A small indoor drone keeps its height partly by air pressure, and the wash of its rotors disturbs the reading. This part covers the pressure sensor, which stands on a flat circuit board and measures 2.5 x 2 mm and 0.95 mm high, with a vent in its top; it has to slow gusts yet let the steady pressure through, and nothing sticky may reach the vent. There is at least 5 mm of free height over the board, the part must stay put in crashes, and 60,000 a year are placed by hand.

Open-cell foam lets slow pressure changes through and damps quick ones. I cut a block 4 x 7 mm and 3 mm thick, with corners rounded by 1 mm so that they don't lift. It covers the 2.5 x 2 mm sensor all round, and the sensor presses 0.95 mm into its underside, which leaves about 2 mm of foam over the vent.

Only the two ends are glued to the board, by stripes 1.5 mm wide. The 4 mm between them are bare, so no adhesive comes near the vent.

The foam comes as strip with adhesive along both edges. A steel-rule die then cuts each piece in one stroke, and the stripes are always in the right place.

The model, in OpenSCAD:

```openscad
// Barometer foam. Drawn flat: the barometer presses into its bare middle, through which the air reaches the vent.

$fn = 96;

FOAM = [4, 7, 3];


module centred(size, r = 0.5) {
    offset(r) square([size[0] - 2 * r, size[1] - 2 * r], center = true);
}


linear_extrude(FOAM[2]) centred(FOAM, 1);
```
